An operator slides and turns a shaft inside a closed vacuum tube by gripping this part, which carries a ring of magnets along the outside of the tube. With the drive pushed fully in, and distances taken from the outer face of the tube's flange, it holds a stack of plastic bushes and magnets 43.5 mm across from 0 to 50 mm, with M2 threads in one row at 5 and 25 mm and a drag adjuster with an M4 thread at 5 mm, 60° round from them; a fixed stop cup on the tube's end is 36 mm across from 125 to 150.3 mm, and its slotted 12 mm hub, turned by screwdriver, ends at 161 mm. The flange's screw heads leave a free circle of 48.7 mm. The part travels 75 mm outward and turns endlessly with a push of up to 12 N, in room air, and comes off before every bake; 50 a year.

This is a handle, a housing for the magnets and a cover for the stop in one. Aluminium is light and does not disturb the magnets' field. The tube is turned with its outside and its seat in one holding.

At 47 mm outside it passes the flange's screw heads with 0.85 mm to spare. The 43.6 mm seat leaves a 1.7 mm wall over the stack, enough to sink an M2 countersunk head, which is 1.24 mm high, so nothing catches the hand. A 4.5 mm hole gives a key access to the drag adjuster.

The barrel starts 1 mm from the flange, so the plastic bush meets it first. Beyond the stack the bore narrows to 38 mm, 1 mm clear of the cup all round.

Its length of 160 mm brings the end flush with the cup's hub. A 13 mm eye there lets a screwdriver undo the cup, and the barrel then slides off whole.

The model, in OpenSCAD:

```openscad
// Drive barrel. z runs outward from the sealing face of the tube's flange; the flange's outer face lies at z = CF40_THICK.

$fn = 192;

CF40_THICK = 12.7;
EDGE = 0.5;
SLIP = 0.1;  // on the diameter of a seat for a machined piece
SUNK_M2 = [2, 4.48, 1.3];
SUNK_SCREW_L = 6;
CLEAR_M2 = 2.2;
CLEAR_M4 = 4.5;
SET_SCREW_L = 6;
BARREL_D = 47;
BARREL_L = 160;
BARREL_Z = CF40_THICK + 1;
BARREL_CHAMFER = 1;
BARREL_SEAT = 43.6;
BARREL_BORE = 38;
BARREL_END = 2.5;
BARREL_EYE = 13;
BUSH_L = 10;
PLUNGER_CLOCK = -60;
MAGNET_L = 30;
STACK_PLAY = 0.3;
MAGNET_Z = CF40_THICK + BUSH_L;
STACK_TOP = MAGNET_Z + MAGNET_L + BUSH_L;
LOCK_Z = [MAGNET_Z - BUSH_L / 2, MAGNET_Z + MAGNET_L / 2];

top = BARREL_Z + BARREL_L;
eps = 0.1;

// A place at radius r whose z points away from the axis.
module radial(angle, r, z = 0) {
    rotate([0, 0, angle]) translate([r, 0, z]) rotate([0, 90, 0]) children();
}

// Turned piece, from the (diameter, z) corners of its half section.
module turned(corners) {
    rotate_extrude() polygon([for (c = corners) [c[0] / 2, c[1]]]);
}

module hole(r, depth) {
    translate([0, 0, -depth]) cylinder(h = depth + eps, r = r);
}

// Hole with a 90 degree countersink.
module countersunk_hole(r, sink_r, depth) {
    hole(r, depth);
    translate([0, 0, -sink_r]) cylinder(h = sink_r + eps, r1 = 0, r2 = sink_r + eps);
}

difference() {
    turned([
        [BARREL_SEAT + 2 * EDGE, BARREL_Z],
        [BARREL_D - 2 * EDGE, BARREL_Z],
        [BARREL_D, BARREL_Z + EDGE],
        [BARREL_D, top - BARREL_CHAMFER],
        [BARREL_D - 2 * BARREL_CHAMFER, top],
        [BARREL_EYE + 2 * EDGE, top],
        [BARREL_EYE, top - EDGE],
        [BARREL_EYE, top - BARREL_END],
        [BARREL_BORE, top - BARREL_END],
        [BARREL_BORE, STACK_TOP + STACK_PLAY],
        [BARREL_SEAT, STACK_TOP + STACK_PLAY],
        [BARREL_SEAT, BARREL_Z + EDGE]
    ]);
    for (z = LOCK_Z)
        radial(0, BARREL_D / 2, z)
            countersunk_hole(CLEAR_M2 / 2, SUNK_M2[1] / 2 + SLIP, SUNK_SCREW_L);
    radial(PLUNGER_CLOCK, BARREL_D / 2, LOCK_Z[0])  // the drag is set through this hole
        hole(CLEAR_M4 / 2, SET_SCREW_L);
}
```
